File drawers run on ball-bearing slides, and each slide needs something solid to screw to between the cabinet's posts. Four per cabinet, 6,000 a year. Sizes in mm, from the rear face of the front post.

- The gap between front and rear post is 395.
- The end panel has a housing 7 deep and 45.2 high across its inner face.
- The slide's mounting face must be flush with the posts, 20 in from the panel's inner face.
- The slide is 45 high. Its 1.5 thick channel is held by three 3.5 × 19 pan-head screws at 22, 182 and 342, on the slide's centre line.
- Worst load: 275 N down, acting 265 ahead of the front screw, with a full drawer right out.
- Indoors, with seasonal changes of humidity.

With the drawer out, the slide levers on its screws: 275 N × 265 / 320 gives about 230 N up at the rear one and 500 N down at the front one, if the middle one does nothing. That calls for solid wood that holds screws across the grain, so the bearer is ash, sawn to length.

It is 27 thick: 20 to reach the posts' face and 7 in the housing, which carries the weight so that the glue doesn't have to. It is 45 high, like the slide, and fits the housing with 0.2 mm of play. The length of 394.4 drops between the posts without forcing.

The pilots are 2.5 across and 19 deep. The screws bite 17.5 mm, and 8 mm of wood stays behind them.

The part in CadQuery (millimetres):

```python
"""Slide bearer. Slide face on x = 0, the slide's centre line on z = 0.

y runs to the rear from the bearer's middle, which lies 197.5 behind the rear face of the front post.
"""

import cadquery as cq

DEPTH = 490
POST = 45
REAR_POST = 50
REAR_Y = DEPTH - REAR_POST
PLY = 18
END_PLAY = 0.6  # of a sawn length that lies between two faces
RECESS = 7  # of a panel behind its frame
END_T, END_L = RECESS + PLY, REAR_Y - POST
HOUSING_D = RECESS  # housings for shelves and bearers
PILOT = 2.5
LONG_PAN_L = 19
MOULD_T = 8
FRONT_T = MOULD_T + PLY
SLIDE_H = 45
SLIDE_Y = FRONT_T + 1
SLIDE_HOLES = (40, 200, 360)
BEARER_T = POST - END_T + HOUSING_D
BEARER_SCREWS = [(SLIDE_Y + y - POST - END_L / 2, 0) for y in SLIDE_HOLES]

bearer = (
    cq.Workplane("YZ")
    .rect(END_L - END_PLAY, SLIDE_H)
    .extrude(-BEARER_T)
    .pushPoints(BEARER_SCREWS)
    .hole(PILOT, LONG_PAN_L)
)

result = bearer
```
